This gear takes the motor's drive into the overload clutch of an electric push rod. It sits on a 10.96 mm journal and passes torque to the shaft through six 7 mm balls, evenly spaced at 11 mm radius. Springs press the balls through the gear into cones in a plate fixed to the shaft.

Measure rearward from the plate's coned face. The ball centres lie at 2.9 mm, and move to 3.5 mm when the balls climb out. The race behind them starts at 6.4 mm. The motor pinion covers −0.7 to 7.1 mm, on an axis 34 mm away. It has 12 teeth of module 0.8, 20°, with a profile shift of +0.3. We need 73 teeth. The case wall is 31 mm from the gear's axis.

Gear and shaft normally turn together at about 720 rpm. At 2.1 N m the clutch slips, and the gear ratchets round the stopped shaft until the operator lets go. It runs in grease, at −30 to +70 °C. Yearly need: 20,000.

At 20,000 a year, a flat gear with straight-through holes suits pressing and sintering: teeth, bore and ball holes come out of one die. I harden it, because the balls hammer their holes when the clutch ratchets, and grind the bore to 11 mm for 0.04 mm of play on the journal.

The 73 teeth get a shift of −0.3. It cancels the pinion's +0.3 and keeps the centres at 34 mm. The tip diameter is 59.5 mm, inside the case wall.

The gear is 5.8 mm thick, which leaves about 0.3 mm to both plate and race. The widest part of each ball stays inside its hole, seated or lifted. At slip the teeth carry 2,100 / 29.2 = 72 N, or 72 / (5.8 x 0.8 x 0.4) = 39 MPa at the root with a form factor of 0.4.

The ball holes are 7.1 mm, so the balls slide freely. They leave 1.95 mm of metal to the bore and 3.9 mm between neighbours. Each ball pushes with 2,100 / 11 / 6 = 32 N.

The model, in CadQuery:

```python
"""Clutch gear. Turns freely on the clutch shaft, and carries the balls in its holes.

z runs forward from the gear's rear face, which lies 6.1 mm behind the plate's coned face.
"""

import math
import cadquery as cq

FIRST_M = 0.8
CLUTCH_TEETH = 73
SHIFT = 0.3
GEAR_BACKLASH = 0.05
BALL_D = 7
BALL_CIRCLE = 11
BALLS = 6
CLUTCH_T = 5.8
CLUTCH_BORE = 11


def polar(radius, angle):
    return radius * math.cos(math.radians(angle)), radius * math.sin(math.radians(angle))


def gear_outline(module, teeth, shift=0, backlash=GEAR_BACKLASH):
    """20 degree involute teeth, the first on +x."""
    pitch, pressure = module * teeth / 2, math.radians(20)
    base, root, tip = pitch * math.cos(pressure), pitch - (1.25 - shift) * module, pitch + (1 + shift) * module
    thick = module * (math.pi / 2 + 2 * shift * math.tan(pressure)) - backlash

    def half_angle(r):
        roll = math.acos(base / r)
        return math.degrees(thick / 2 / pitch + math.tan(pressure) - pressure - math.tan(roll) + roll)

    middle, step = (root + tip) / 2, 360 / teeth
    outline = cq.Workplane("XY").moveTo(*polar(root, -half_angle(root)))
    for angle in (k * step for k in range(teeth)):
        outline = (
            outline
            .threePointArc(polar(middle, angle - half_angle(middle)), polar(tip, angle - half_angle(tip)))
            .threePointArc(polar(tip, angle), polar(tip, angle + half_angle(tip)))
            .threePointArc(polar(middle, angle + half_angle(middle)), polar(root, angle + half_angle(root)))
            .threePointArc(polar(root, angle + step / 2), polar(root, angle + step - half_angle(root)))
        )
    return outline.close()


result = (
    gear_outline(FIRST_M, CLUTCH_TEETH, -SHIFT)
    .extrude(CLUTCH_T)
    .faces(">Z").workplane(origin=(0, 0, 0))
    .hole(CLUTCH_BORE)
    .faces(">Z").workplane(origin=(0, 0, 0))
    .polarArray(BALL_CIRCLE, 0, 360, BALLS)
    .hole(BALL_D + 0.1)
)
```
